A 400 W servo motor hangs through a window in a robot's shoulder and drives a belt. Design what holds it and lets the fitter tension the belt.

Datum is the motor axis with the belt taut, x and y along the sides of its 60 mm square flange. The motor has a Ø50 pilot 2.5 mm high and four M4 threads on Ø70 at 45°. The shoulder offers M4 threads at x ±11, y ±37.5, in two pads level with the motor's flange face; their screws have captive washers of Ø9. The belt runs toward 117°, and the motor must shift 1.5 mm either way along that line.

A round boss, Ø26.5, stands on the shoulder at x −29.0, y 48.1 and must never be touched. Nor may a screw boss, Ø10.2, at x −33.0, y −32.2, or the wall round the motor, 48.7 mm from its axis and open toward the belt. The motor weighs 1.6 kg and the belt pulls with about 200 N. 1,500 a year.

Everything here lies in one plane, so a flat plate will do: 3 mm DC01, laser cut and zinc plated. At 3 mm the motor's 2.5 mm pilot stays below the outer face.

The outline is drawn tight round the eight screw places, about 60 × 89 mm. A Ø50.2 hole centres the motor. Four slots, 4.5 mm wide and 3 mm longer than a round hole, lie along the belt's line at −63°, so the motor moves straight toward or away from the driven pulley. The 9 mm washers bridge them. At 4 kN a screw, friction holds 4 × 4 × 0.15 = 2.4 kN against a 200 N belt.

With the belt slack, one corner would run into the boss. I hollow that edge to Ø27.5 about the boss's place at the slack end, which leaves 0.5 mm of air. Between the hollow and the nearest slot 2.5 mm of steel remain. With the motor at the tight end, the corner beside the small boss clears it by 0.5 mm, and the plate clears the wall by over 1 mm.

The part in FreeCAD (millimetres):

```python
"""J2 motor plate."""

import math

import FreeCAD as App
import Part
from FreeCAD import Vector

SHOULDER_OFFSET, SHOULDER_HEIGHT = 100, 320
LIMITS = {"J2": (-160, 65)}
NEAR = Vector(0, 0, 1)
CLEARANCE = {4: 4.5}


def polar(r, angle, about=(0, 0)):
    return about[0] + r * math.cos(math.radians(angle)), about[1] + r * math.sin(math.radians(angle))


def circle_of(d, count, start=0):
    return [polar(d / 2, start + 360 * k / count) for k in range(count)]


def four(x, y):
    return [(x, y), (x, -y), (-x, y), (-x, -y)]


# motor
PILOT_D = 50
PLATE = 3
SCREW_D = 4
MOTOR_SCREWS = circle_of(70, 4, 45)
BELT_TAKE_UP = 3

# reducer
FLANGE_D, BODY_D = 115, 90
FLANGE_ROOM = 0.6

# belt
PITCH, TEETH, DRIVEN, DRIVING = 5, 73, 34, 26

STOP_MIDDLE = 0  # the angle of the dog's middle


def centres():
    """The centre distance at which the belt is taut."""
    big, small = [teeth * PITCH / (2 * math.pi) for teeth in (DRIVEN, DRIVING)]
    free = TEETH * PITCH - math.pi * (big + small)
    return (free + (free ** 2 - 8 * (big - small) ** 2) ** 0.5) / 4


BIG_PLATE_SCREWS = four(11, 37.5)
EAR = 6.8
J2_AT = (-SHOULDER_OFFSET, SHOULDER_HEIGHT)
LOBE_FALL, LOBE_SPAN = -38, centres()
J2_MOTOR_AT, J2_MOTOR_TURN = polar(LOBE_SPAN, LOBE_FALL, J2_AT), 25
J2_PLATE_RELIEF_D = 27.5  # in the edge of the motor's plate, round the stop boss


def round_circles(circles):
    """The outline drawn taut round circles (x, y, r), anticlockwise."""
    ways = [math.atan2(y2 - y1, x2 - x1) - math.acos((r1 - r2) / math.hypot(x2 - x1, y2 - y1))
            for (x1, y1, r1), (x2, y2, r2) in zip(circles, circles[1:] + circles[:1])]
    arcs = []
    for (x, y, r), before, after in zip(circles, ways[-1:] + ways, ways):
        sweep = (after - before) % (2 * math.pi)
        arcs.append([Vector(*polar(r, math.degrees(before + sweep * k / 2), (x, y)), 0) for k in range(3)])
    edges = []
    for arc, following in zip(arcs, arcs[1:] + arcs[:1]):
        edges.append(Part.Arc(*arc).toShape())
        edges.append(Part.LineSegment(arc[2], following[0]).toShape())
    return Part.Wire(edges)


def stop_radius():
    """The middle of the groove between the reducer's body and the link."""
    return (BODY_D + FLANGE_D + FLANGE_ROOM) / 4


def flat_piece(outline, thick):
    return Part.Face(outline).extrude(Vector(0, 0, thick))


def hole(point, d):
    return Part.makeCylinder(d / 2, PLATE + 2, Vector(point[0], point[1], -1))


def slot(point, d, angle):
    ends = [polar(way * BELT_TAKE_UP / 2, angle, point) for way in (-1, 1)]
    piece = flat_piece(round_circles([(x, y, d / 2) for x, y in ends]), PLATE + 2)
    return piece.translated(Vector(0, 0, -1))


J2_SLOT_ANGLE = LOBE_FALL - J2_MOTOR_TURN  # the line of the belt, on the motor's face

# the stop pin lies opposite the dog at the middle of the range
stop_angle = STOP_MIDDLE + 180 + 90 - sum(LIMITS["J2"]) / 2
stop_at = polar(stop_radius(), stop_angle, J2_AT)
stop = App.Rotation(NEAR, -J2_MOTOR_TURN).multVec(Vector(*stop_at, 0) - Vector(*J2_MOTOR_AT, 0))
slack = polar(BELT_TAKE_UP / 2, J2_SLOT_ANGLE, (stop.x, stop.y))  # where the stop boss stands when the belt is slack

circles = [(x, y, SCREW_D + 1.2) for x, y in MOTOR_SCREWS] + [(x, y, EAR) for x, y in BIG_PLATE_SCREWS]
outline = round_circles(sorted(circles, key=lambda circle: math.atan2(circle[1], circle[0])))
plate = flat_piece(outline, PLATE)

cutters = [hole((0, 0), PILOT_D + 0.2), hole(slack, J2_PLATE_RELIEF_D)]
cutters += [hole(point, CLEARANCE[SCREW_D]) for point in MOTOR_SCREWS]
cutters += [slot(point, CLEARANCE[SCREW_D], J2_SLOT_ANGLE) for point in BIG_PLATE_SCREWS]

result = plate.cut(cutters)
Part.show(result)
```
